Last gear of a welding robot: it turns the hollow spindle that holds the torch. A loose, sprung gear beside it takes up the backlash. 400 a year.

- Spindle seat: 46.05 mm. There are 9 mm between the spindle's nut, behind, and a bearing's inner ring, in front, whose rim is 55 mm across. The nut's force must pass through the wheel.
- Pinion: module 1, 20°, 18 teeth; ratio 68 to 18; centre distance 43.05 mm.
- Loose gear, behind the wheel: bore 49, width 2.9 mm; it must turn freely on the wheel.
- Four springs between the two, at radius 28 mm, half sunk in each: 4 mm thick, 10 long free, 7 fitted, 23 N.
- A 2 mm spring pin at radius 28, at 45° to the springs, limits the turn.
- Housing bore 73 mm. Torque 6 N m, peak 18; grease.

The wheel has 68 teeth and is 70 mm across, with 1.5 mm of air in the housing. The 9 mm are shared out: a rear hub of 3.0 for the loose gear, which leaves it 0.1 of float; 5.5 for the teeth; and a front boss of 0.5, 55 across, that touches only the inner ring. So the nut's force runs straight through.

At peak, 18 N m at 34 mm gives 530 N, and the springs add 75: 605 / (5.5 × 1 × 0.43) ≈ 255 MPa at the tooth root. Case-hardened 16MnCr5 bears that.

The bore is ground to 46.00 for a press fit of 0.05. The hub's wall is only 1.5 mm thick, so it swells when pressed on. It is ground to 48.93 for that reason, and the loose gear still turns.

Four milled pockets, 2.1 mm deep and 10.5 long, take half of each spring at its free length, so springs are laid in slack. The blank is turned and pocketed, then hobbed, hardened and ground.

The model, in CadQuery:

```python
"""Spindle wheel."""

import math
import cadquery as cq

DRILL_POINT = 140


def polar(radius, angle):
    return radius * math.cos(math.radians(angle)), radius * math.sin(math.radians(angle))


BACKLASH = 0.04
SPINDLE_MODULE = 1
SPINDLE_TEETH = 68
SPINDLE_WHEEL_WIDTH = 5.5
SPINDLE_WHEEL_BORE = 46
LEAD = 0.5
EDGE = 0.3

SCISSOR_WIDTH, SCISSOR_BORE, SCISSOR_END_FLOAT = 2.9, 49, 0.1
SCISSOR_PIN = 2
SCISSOR_RADIUS = 28  # of springs and pin
SCISSOR_POCKET = 4.6  # its width
SCISSOR_CUTTER = 2
SPRING_COIL, SPRING_FREE, SPRING_FITTED = 4, 10, 7
SCISSOR_SPRINGS, SCISSOR_PIN_ANGLE, SCISSOR_PLAY = 4, 45, 0.03

HEAD_SEAM = 148
SPINDLE_BEARINGS = (158, 173)
SPINDLE_START = 143
SEAL_TRACK = 55
SPINDLE_PIN_DEPTH = 3.5
SPINDLE_NUT_T = HEAD_SEAM + 1 - SPINDLE_START
HUB_SWELL = 0.04  # the thin hub grows as it is pressed onto the spindle, and is ground so much smaller
SPINDLE_HUB_D = SCISSOR_BORE - SCISSOR_PLAY - HUB_SWELL
SPINDLE_HUB = SCISSOR_WIDTH + SCISSOR_END_FLOAT
WHEEL_6 = SPINDLE_START + SPINDLE_NUT_T + SPINDLE_HUB
WHEEL_TOP = SPINDLE_BEARINGS[0] - WHEEL_6

# Half section of the blank (diameter, z)
tip_d = SPINDLE_MODULE * (SPINDLE_TEETH + 2)
SPINDLE_WHEEL = [
    (SPINDLE_HUB_D - 2 * EDGE, -SPINDLE_HUB),
    (SPINDLE_HUB_D, EDGE - SPINDLE_HUB),
    (SPINDLE_HUB_D, 0),
    (tip_d - 2 * EDGE, 0),
    (tip_d, EDGE),
    (tip_d, SPINDLE_WHEEL_WIDTH - EDGE),
    (tip_d - 2 * EDGE, SPINDLE_WHEEL_WIDTH),
    (SEAL_TRACK, SPINDLE_WHEEL_WIDTH),
    (SEAL_TRACK, WHEEL_TOP),
    (SPINDLE_WHEEL_BORE + 2 * EDGE, WHEEL_TOP),
    (SPINDLE_WHEEL_BORE, WHEEL_TOP - EDGE),
    (SPINDLE_WHEEL_BORE, EDGE - SPINDLE_HUB),
    (SPINDLE_WHEEL_BORE + 2 * EDGE, -SPINDLE_HUB),
]
blank = (
    cq.Workplane("XZ")
    .polyline([(d / 2, z) for d, z in SPINDLE_WHEEL])
    .close()
    .revolve(360, (0, 0, 0), (0, 1, 0))
)

# Involute teeth of 20 degrees; one tooth stands on +x
pitch = SPINDLE_MODULE * SPINDLE_TEETH / 2
base = pitch * math.cos(math.radians(20))
root, tip = pitch - 1.25 * SPINDLE_MODULE, pitch + 1.05 * SPINDLE_MODULE
step = 360 / SPINDLE_TEETH


def involute(r):
    return math.tan(math.acos(base / r)) - math.acos(base / r)


def half(r):
    return math.degrees((math.pi * SPINDLE_MODULE / 2 - BACKLASH) / (2 * pitch) + involute(pitch) - involute(r))


gap = (
    cq.Workplane("XY")
    .moveTo(*polar(root, half(root)))
    .threePointArc(polar(pitch, half(pitch)), polar(tip, half(tip)))
    .lineTo(*polar(tip + SPINDLE_MODULE, step / 2))
    .lineTo(*polar(tip, step - half(tip)))
    .threePointArc(polar(pitch, step - half(pitch)), polar(root, step - half(root)))
    .close()
    .extrude(WHEEL_TOP)
    .val()
)
gaps = cq.Workplane("XY").polarArray(0, 0, 360, SPINDLE_TEETH).eachpoint(lambda loc: gap.moved(loc))

# Each pocket bears one end of its spring, and is long enough to take the spring free
seat = -SPRING_FITTED / 2
pocket_length = SPRING_FREE + LEAD
pocket = (
    cq.Workplane("XY")
    .center(0, seat + pocket_length / 2)
    .rect(SCISSOR_POCKET, pocket_length)
    .extrude(SPRING_COIL / 2 + 0.1)
    .edges("|Z")
    .fillet(SCISSOR_CUTTER / 2)
    .val()
)
pockets = (
    cq.Workplane("XY")
    .polarArray(SCISSOR_RADIUS, 0, 360, SCISSOR_SPRINGS)
    .eachpoint(lambda loc: pocket.moved(loc))
)

# Pin hole, with its drill point
drill_tip = SCISSOR_PIN / 2 / math.tan(math.radians(DRILL_POINT / 2))
pin_hole = (
    cq.Workplane("XZ", origin=(*polar(SCISSOR_RADIUS, SCISSOR_PIN_ANGLE), 0))
    .polyline([
        (0, 0),
        (SCISSOR_PIN / 2, 0),
        (SCISSOR_PIN / 2, SPINDLE_PIN_DEPTH),
        (0, SPINDLE_PIN_DEPTH + drill_tip),
    ])
    .close()
    .revolve(360, (0, 0, 0), (0, 1, 0))
)

result = blank.cut(gaps).cut(pockets).cut(pin_hole)
```
